We need the lower half of a small drone's rear right arm. It closes the arm under the motor and gears, and the craft stands on it: 0.26 N at rest, several times that in a hard landing.

Datum: the rotor's axis at the joint with the upper half; x outward, y 90° anticlockwise from x seen from above, z up, in mm. The ground is at z -8.

- Upper half: beam 11.4 wide, round pod of radius 9.3. Screw bosses (1.4 screws) at (-10.8, ±7.2), starting at z 0.8, and at (-41, 0), starting at z 0. At the pod's tip a barb 3.8 wide stands out by 0.4, its flat top at z 5.15. Two pegs for a propeller guard, up to 2.7 across, stand at (7.38, ±5.98) from z 3.7 to 8.4.
- The joint ends at x -52 on the centre line, on a slant that runs 0.62 inward for each 1 toward +y.
- Motor: 8 diameter, axis along x at z 3, from x -9.3 to -25.3.
- Lower shaft bush: 4 diameter, 2 long, from z -1.8.

300,000 a year, opened only for repair.

This is a shallow tray, so I mould it in ABS with 1.1 mm walls. Only the window at its outer end needs a slide. Its floor is at z -2.5 under the beam and -3.4 under the pod.

Standing on the tray itself would scrape it, so a tapered foot goes down to z -8, 3.6 mm across just above its chamfered tip. I core it out to within 1.1 mm of the ground, since a solid foot would leave a sink mark.

The outer end needs no screw. A loop rises round the pod and its window snaps over the barb, while three screws in sunk wells hold the rest. Collars round the two side screws reach up to the bosses.

A ledge 1.1 mm thick carries the loop. It juts out from the pod's own 1.1 mm wall, on which the upper half rests, and is open from below up to z -1.1. A rim carried down to the floor would be solid, 2.8 mm at the tip, and would leave a sink mark as a solid foot would.

Two ribs, 1.1 mm thick, cradle the motor from below. The bush is pressed into a 3.96 mm bore in a 6 mm boss, with solid floor beneath it.

The inner end slopes up along the slanted joint. I cut it off before it runs out to a feather edge, which would neither fill nor last.

The part in CadQuery (millimetres):

```python
"""Rear right arm cover."""

import math
import cadquery as cq

SIDES = (1, -1)
STOUT_WALL = 1.1
DRAFT, RIB_DRAFT = 1, 0.6
SMALL_HOLE, SMALL_SINK = 1.55, 2.9
ARM_HALF = 5.7
ROOT_HALF = 5.2
ARM_BOTTOM = -2.5
ROOT_Z = 1.2
RAMP_SKEW = 0.62
RAMP_X = -53.4
RAMP_RUN = 4.7
POD_R = 9.3
POD_BOTTOM = -3.4
SIDE_BOSS = (-10.8, 7.2)
COLLAR_D = 5
COLLAR_Z, COLLAR_SEAT, COLLAR_TOP = -2, -0.4, 0.8
ROOT_SCREW_X, ROOT_SCREW_Z = -41, -1
SHIELD_X, SHIELD_R, SHIELD_TOP, SHIELD_SHOULDER = 2.2, 8.8, 7, 3.6
CATCH_W = 5
CATCH_Z = (2.4, 5.2)
FOOT_X = 4.7
ARM_Z = 8
MOTOR_D = 8
MOTOR_L = 16
MOTOR_X = -9.3
MOTOR_Z = 3
CRADLES = (-11, -21.6)
BUSH_D = 4
BUSH_L = 2
LOWER_BUSH_Z = -1.8


def tan(degrees):
    return math.tan(math.radians(degrees))


def turned(profile, at=(0, 0)):
    """A profile (r, z) revolved about an upright axis."""
    return cq.Workplane("XZ", origin=(*at, 0)).polyline(profile).close().revolve(360, (0, 0, 0), (0, 1, 0))


def post(at, d, z0, z1, lead=0, draft=RIB_DRAFT):
    """Stands on z0 and has its diameter at the tip, z1, with a lead-in chamfer."""
    tip = [(d / 2, z1 - math.copysign(lead, z1 - z0)), (d / 2 - lead, z1)] if lead else [(d / 2, z1)]
    return turned([(0, z0), (d / 2 + abs(z1 - z0) * tan(draft), z0), *tip, (0, z1)], at)


def bore(at, d, z0, z1, lead=0, draft=0):
    """Opens at z0, with a lead-in chamfer, and has its diameter at the far end, z1."""
    r = d / 2 + abs(z1 - z0) * tan(draft)
    mouth = [(r + lead, z0), (r, z0 + math.copysign(lead, z1 - z0))] if lead else [(r, z0)]
    return turned([(0, z0), *mouth, (d / 2, z1), (0, z1)], at)


def rib(x, width, half, z0, z1):
    """Stands on z0 and has its outline at the tip, z1."""
    grow = 2 * (z1 - z0) * tan(RIB_DRAFT)
    return (
        cq.Workplane("XY", origin=(x, 0, z0))
        .rect(width + grow, 2 * half + grow)
        .extrude(z1 - z0, taper=RIB_DRAFT)
    )


def ramp(points):
    """A side view (x, z) drawn across the arm on the slant of its steps."""
    across = cq.Plane(origin=(0, 0, 0), xDir=(1, -RAMP_SKEW, 0), normal=(-RAMP_SKEW, -1, 0))
    shrink = 1 / math.hypot(1, RAMP_SKEW)
    return cq.Workplane(across).polyline([(x * shrink, z) for x, z in points]).close().extrude(45, both=True)


def side_bosses():
    return [(SIDE_BOSS[0], side * SIDE_BOSS[1]) for side in SIDES]


def arm_tray(inset=0):
    """Beam and pod of a lower half; with an inset, the room inside."""
    plan = cq.Workplane("XY").polyline([
        (-58, -ROOT_HALF), (-46, -ARM_HALF), (-3, -ARM_HALF),
        (-3, ARM_HALF), (-46, ARM_HALF), (-52, ROOT_HALF),
    ]).close()
    if inset:
        plan = plan.offset2D(-inset, "intersection")
    x, z = RAMP_X + inset * 0.6, ARM_BOTTOM + inset
    beam = plan.extrude(-4, taper=2).cut(
        ramp([(-140, ROOT_Z + inset), (x, ROOT_Z + inset), (x + RAMP_RUN, z), (60, z), (60, -9), (-140, -9)])
    )
    r, z = POD_R - inset, POD_BOTTOM + inset
    return beam.union(turned([(0, 1), (r + tan(2), 1), (r - 0.1, z + 0.6), (r - 0.7, z), (0, z)]))


def catch_window():
    return cq.Workplane("XY", origin=(POD_R - 0.6, 0, CATCH_Z[0])).box(
        40, CATCH_W, CATCH_Z[1] - CATCH_Z[0], centered=(False, True, False)
    )


def make_rear_left_arm_cover():
    floor = -ARM_Z
    lower = arm_tray()
    # a ledge for the loop, no thicker than the walls
    lower = lower.union(
        turned([(0, 0), (SHIELD_R, 0), (SHIELD_R - 0.04, -STOUT_WALL), (0, -STOUT_WALL)], (SHIELD_X, 0))
    )
    block = cq.Sketch().rect(4.3, 14).vertices().fillet(0.5)
    lower = lower.union(
        cq.Workplane("XY", origin=(-6.15, 0, 0)).placeSketch(block).extrude(POD_BOTTOM + 0.1, taper=DRAFT)
    )
    for at in side_bosses():
        lower = lower.union(post(at, COLLAR_D - 0.1, 0, COLLAR_Z, 0.3))
    lower = lower.union(post((FOOT_X, 0), 3.6, POD_BOTTOM + 0.5, floor, 0.5, 8))
    lower = lower.cut(arm_tray(STOUT_WALL))
    lower = lower.cut(cq.Workplane("XY").box(200, 100, 10, centered=(True, True, False)))
    blunt = RAMP_X + RAMP_RUN * (ROOT_Z + 0.6) / (ROOT_Z - ARM_BOTTOM)  # no feather edge on the ramp
    lower = lower.cut(ramp([(-140, -9), (blunt, -9), (blunt, 1), (-140, 1)]))
    lower = lower.cut(bore((FOOT_X, 0), 1.8, -1.5, 1.1 + floor, 0, 5))

    # the loop at the tip, and the collars under the screw bosses
    outline = [(7.2, 0), (6.9, SHIELD_SHOULDER), (4.6, SHIELD_SHOULDER), (3.9, SHIELD_TOP)]
    shield = (
        cq.Workplane("YZ", origin=(3, 0, 0))
        .polyline(outline + [(-y, z) for y, z in reversed(outline)])
        .close()
        .extrude(12)
        .intersect(post((SHIELD_X, 0), 2 * SHIELD_R - 0.3, 0, 8.6, draft=DRAFT))
        .cut(bore((0, 0), 2 * POD_R + 0.1, 9, 0, 0, RIB_DRAFT))
        .cut(catch_window())
    )
    lower = lower.union(shield)
    for x, y in side_bosses():
        near, far = math.copysign(ARM_HALF + 0.05, y), 2 * y
        beside = (
            cq.Workplane("XY", origin=(x, (near + far) / 2, 0))
            .rect(6, abs(far - near))
            .extrude(3, taper=DRAFT)
        )
        lower = lower.union(post((x, y), COLLAR_D - 0.1, 0, COLLAR_TOP).intersect(beside))

    # motor cradles, bush seat and the root screw's well
    half = ARM_HALF - STOUT_WALL + 0.05
    motor_seat = (
        cq.Workplane("YZ", origin=(MOTOR_X - MOTOR_L, 0, MOTOR_Z)).circle(MOTOR_D / 2 - 0.02).extrude(MOTOR_L)
    )
    for x in CRADLES:
        lower = lower.union(rib(x, 1.1, half, ARM_BOTTOM + 0.5, MOTOR_Z - 1.4).cut(motor_seat))
    lower = lower.union(post((0, 0), BUSH_D + 2, POD_BOTTOM + 0.5, LOWER_BUSH_Z + BUSH_L))
    lower = lower.union(post((ROOT_SCREW_X, 0), COLLAR_D, ARM_BOTTOM + 0.5, 0))
    lower = lower.cut(bore((0, 0), BUSH_D - 0.04, LOWER_BUSH_Z + BUSH_L, LOWER_BUSH_Z, 0.3))
    for at in side_bosses():
        lower = lower.cut(bore(at, SMALL_SINK, COLLAR_Z - 0.5, COLLAR_SEAT, 0, DRAFT))
    lower = lower.cut(bore((ROOT_SCREW_X, 0), SMALL_SINK, ARM_BOTTOM, ROOT_SCREW_Z, 0.15))
    holes = (
        cq.Workplane("XY", origin=(0, 0, -2))
        .pushPoints([*side_bosses(), (ROOT_SCREW_X, 0)])
        .circle(SMALL_HOLE / 2)
        .extrude(4)
    )
    return lower.cut(holes)


result = make_rear_left_arm_cover().mirror("XZ")
```
